The battery socket under the deck of a drone has bare terminals at 25 V, fed by a pack that can give 45 A. Cover them, and support the capacitor soldered to them.

Datum: the centre of the socket's flange, on its underside; y aft, depth downward. The flange is 27 x 11.5 mm, with M2.5 screws at x = ±10.25 that end 9.5 mm down in locknuts, 5 mm across flats. Below it come a body of 15.2 x 8.4 x 2.5 mm and two solder cups at x = ±3.6, 4.2 mm across and 9.5 mm long. Two 3.2 mm leads go forward, 4 mm down. The capacitor, 10 mm across, lies at the same depth from y = 8 to 24, taped above.

The cover goes on from below after soldering. Depth is free to 30 mm. One per drone: 300 yearly.

I print it in PETG: it insulates, and 300 pieces with several pockets do not call for a mould. It prints on its closed face with the pockets open upward.

The block is 31 x 13 mm and 11.6 mm deep. The terminal pocket goes down 10 mm, so the cups clear its 1.6 mm floor by 0.5 mm. The leads leave through two channels open at the top, as the cover arrives when they are already soldered.

Behind, a trough 10.3 mm wide cradles the capacitor and closes past its end, so its weight does not hang on the solder joints alone.

The socket's own two screws hold the cover. They pass through 5.4 mm of solid plastic, and the nuts sit in six-sided wells 5.3 mm across flats that stop them turning. The roofs of these wells need small supports. The joint clamps through plastic, which can creep, so the locknuts matter.

The part in CadQuery (millimetres):

```python
"""Power cover."""

import math

import cadquery as cq

FOOT_HEIGHT = 12
LOWER_T = 2
GAP = 32
Z_LOWER = FOOT_HEIGHT
Z_FLOOR = Z_LOWER + LOWER_T
Z_CEILING = Z_FLOOR + GAP
M25_HOLE = 2.7
POWER_Y = 72
POWER_SCREWS = 20.5
POWER_PINS = 7.2
POWER_CUTOUT = (15.7, 8.8)
POWER_FLANGE = 2
POWER_BODY = 2.5
CUP_D = 4.2
POWER_WIRE_D = 3.2
CAPACITOR_D, CAPACITOR_L, CAPACITOR_Y = 10, 16, POWER_Y + 8
TAPE_T = 1
Z_POWER, Z_CAPACITOR = Z_CEILING - POWER_FLANGE, Z_CEILING - TAPE_T - CAPACITOR_D / 2
COVER_W, COVER_L, COVER_H, COVER_WALL, COVER_EAR, COVER_PLAY, NUT_WELL = 31, 13, 11.6, 1.6, 5.4, 0.3, 5.3

# Shuts in the battery terminals and cradles the capacitor; z = 0 bears on the socket's flange
trough, axis = CAPACITOR_D + COVER_PLAY, Z_CAPACITOR - Z_POWER
end = CAPACITOR_Y - POWER_Y + CAPACITOR_L + COVER_PLAY
cover = (
    cq.Workplane("XY")
    .rect(COVER_W, COVER_L)
    .extrude(-COVER_H)
    .edges("|Z")
    .fillet(3)
    .union(
        cq.Workplane("XY")
        .center(0, (end + COVER_WALL) / 2)
        .rect(trough + 2 * COVER_WALL, end + COVER_WALL)
        .extrude(-COVER_H)
    )
    .cut(cq.Workplane("XY").rect(*POWER_CUTOUT).extrude(-(POWER_BODY + COVER_PLAY)))
    .cut(
        cq.Workplane("XY")
        .rect(POWER_PINS + CUP_D + 2 * COVER_PLAY, POWER_CUTOUT[1])
        .extrude(-(COVER_H - COVER_WALL))
    )
)

# the capacitor's trough
cover = cover.cut(
    cq.Workplane("XZ", origin=(0, 0, axis + trough / 2 + COVER_PLAY / 2))
    .slot2D(2 * trough, trough, 90)
    .extrude(-end)
)

# the leads' ways are open at the top, so that the cover goes on after soldering
way = POWER_WIRE_D + 2 * COVER_PLAY
cover = cover.cut(
    cq.Workplane("XZ", origin=(0, 0, axis - way / 2 + trough))
    .rarray(POWER_PINS, 1, 2, 1)
    .slot2D(2 * trough, way, 90)
    .extrude(COVER_L)
)

# wells that hold the nuts from turning
corner = NUT_WELL / 2 / math.cos(math.radians(30))
hexagon = [
    (corner * math.cos(math.radians(a)), corner * math.sin(math.radians(a)))
    for a in range(30, 390, 60)
]
well = cq.Workplane("XY", origin=(0, 0, -COVER_EAR)).polyline(hexagon).close().extrude(-COVER_H)
for x in (-POWER_SCREWS / 2, POWER_SCREWS / 2):
    cover = cover.cut(well.translate((x, 0, 0)))

cover = cover.cut(
    cq.Workplane("XY")
    .rarray(POWER_SCREWS, 1, 2, 1)
    .circle(M25_HOLE / 2)
    .extrude(-COVER_H)
)

result = cover
```
